- Lower half of a wing-shaped carrying handle on an underwater drone. The hand pulls up with 80 N, jerks included.
- Datum: middle of the handle on its flat joint; x across, y aft, z up.
- Upper half: 110 x 27 mm at the joint, with rounded ends. Two bosses, 4.6 mm across with 1.8 mm pilot holes, stand at x = ±42 and reach down to z = -1.6. Two 2.2 x 6.5 mm stainless tapping screws, with heads 4.2 mm across and 1.8 mm high, go up into them.
- Post below: about 22 mm wide, its top hollowed to a surface that lies 8 mm under the joint at mid-chord and rises to it at both edges.
- Inside the post a steel spacer, 7 mm across, ends at y = -4.3, z = -8.6. An M4 bolt with a 7.6 mm head runs through it, leaning 20° aft from upright.
- Sea water and sun; 4,000 a year.

All of the hand's pull leaves this half through one M4 bolt, so the shape starts there. A solid pad 3.8 mm thick lies between the bolt's head and the spacer. At 80 N the plastic under the head sees 80 / 29.5 mm² = 2.7 MPa. The pad runs out below the skin as a short foot, square to the leaning bolt, so it clamps on steel and does not crush the post.

The rest is a PC-ABS shell with 1.8 mm walls, moulded in a straight pull. The bolt hole leans 20° from that pull, so it is drilled afterwards. At x = ±42 two pillars have 4.9 mm sockets that take the upper half's bosses and line up the joint. Screws enter from below, and their heads lie about 0.7 mm under the skin, away from the fingers. The edge gate is on the trailing edge.

CAD program (FreeCAD, mm):

```python
"""Wing underside."""

import math
import FreeCAD as App
import Part
from FreeCAD import Vector

DRAFT = 1
WING_AT, WING, WING_WALL, WING_SCREW_X = (0, 342.4, 60.4), (55, 13.5, 8), 1.8, 42
POST_AT = (0, 324.5, 33.4)
POST_SEAT = 20
POST_BOLT = (6.5, -3.2, 25.8)  # how far the bolt stands aft of POST_AT, the middle of the post's lower end; the nut's and the head's seats along it
POST_SPACER = (7, 22)  # takes the bolt's pull off the post


def sind(a):
    return math.sin(math.radians(a))


def cosd(a):
    return math.cos(math.radians(a))


def tand(a):
    return math.tan(math.radians(a))


def rod(d, z0, z1, x, y, draft):
    """A round of diameter d at z0, which grows by its draft toward z1."""
    length = abs(z1 - z0)
    way = Vector(0, 0, 1 if z1 > z0 else -1)
    return Part.makeCone(d / 2, d / 2 + length * tand(draft), length, Vector(x, y, z0), way)


def inset(size, at, wall):
    """A size that changes along the body, a wall further in."""
    return min(size(at + wall * sind(a)) - wall * cosd(a) for a in range(-88, 89, 2))


def stations(first, last, count):
    """Places for a loft's sections, closer toward its round ends."""
    return [(first + last) / 2 - (last - first) / 2 * cosd(12 + 156 * k / (count - 1)) / cosd(12) for k in range(count)]


def ring(points, angles):
    curve = Part.BSplineCurve()
    curve.interpolate(Points=points, PeriodicFlag=True, Parameters=[*angles, angles[0] + 360])
    return Part.Wire([curve.toShape()])


def well(x, y, seat, top, screw=2.9):
    """The recess in which a screw's head sits, from below, and the hole above it."""
    head, hole = screw + 0.2, screw / 2 + 0.2
    recess = Part.makeCone(head + 40 * tand(0.5), head, 40, Vector(x, y, seat - 40))
    return recess.fuse(Part.makeCylinder(hole, top + 1 - seat, Vector(x, y, seat)))


def post_seat():
    return App.Placement(Vector(*POST_AT), App.Rotation(Vector(1, 0, 0), -POST_SEAT))


def post_bolt(z=0):
    return post_seat() * App.Placement(Vector(0, POST_BOLT[0], z), App.Rotation())


def above(place):
    """A block that fills the space above a placement's XY plane."""
    block = Part.makeBox(80, 80, 40, Vector(-40, -40, 0))
    return block.transformed(place.toMatrix())


def wing(wall=0):
    span, chord, deep = WING
    angles = [float(a) for a in range(90, 450, 30)]
    sections = []
    for x in stations(0.15 + 1.2 * wall - span, span - 0.15 - 1.2 * wall, 17):
        wide, high = [inset(lambda at: size * max(1 - abs(at / span) ** 2.4, 0) ** 0.46, x, wall) for size in (chord, deep)]
        sections.append(ring([Vector(x, wide * cosd(a), high * sind(a)) for a in angles], angles))
    return Part.makeLoft(sections, True, False, False, 8)


WING_JOINT, WING_SEAT = -1.6, -3.2  # where its bosses meet, and where the screws' heads sit


def wing_bolt():
    head = post_bolt(POST_BOLT[2])
    return App.Placement(head.Base - Vector(*WING_AT), head.Rotation)


bolt = wing_bolt()
spacer = bolt * App.Placement(Vector(0, 0, POST_SPACER[1] - POST_BOLT[2]), App.Rotation())
screws = (WING_SCREW_X, -WING_SCREW_X)

foot = rod(POST_SPACER[0] + 1.5, -10, -4, 0, spacer.Base.y, DRAFT).common(above(spacer))
outside = wing().fuse(foot)
for x in screws:
    outside = outside.cut(well(x, 0, WING_SEAT, WING_JOINT, 2.2))

seat = rod(9, 0, -12, 0, bolt.Base.y, DRAFT).cut(above(bolt))
room = wing(WING_WALL).cut(seat)
for x in screws:
    room = room.cut(rod(7.4, 1, -9, x, 0, DRAFT))
for x in screws:
    room = room.fuse(Part.makeCylinder(4.9 / 2, 2 - WING_JOINT, Vector(x, 0, WING_JOINT)))

wing_half = Part.makeBox(200, 120, 50, Vector(-100, -60, -50))
bolt_hole = Part.makeCylinder(4.5 / 2, 9, Vector(0, 0, -8)).transformed(bolt.toMatrix())

result = outside.common(wing_half).cut(room).cut(bolt_hole).removeSplitter()
Part.show(result)
```
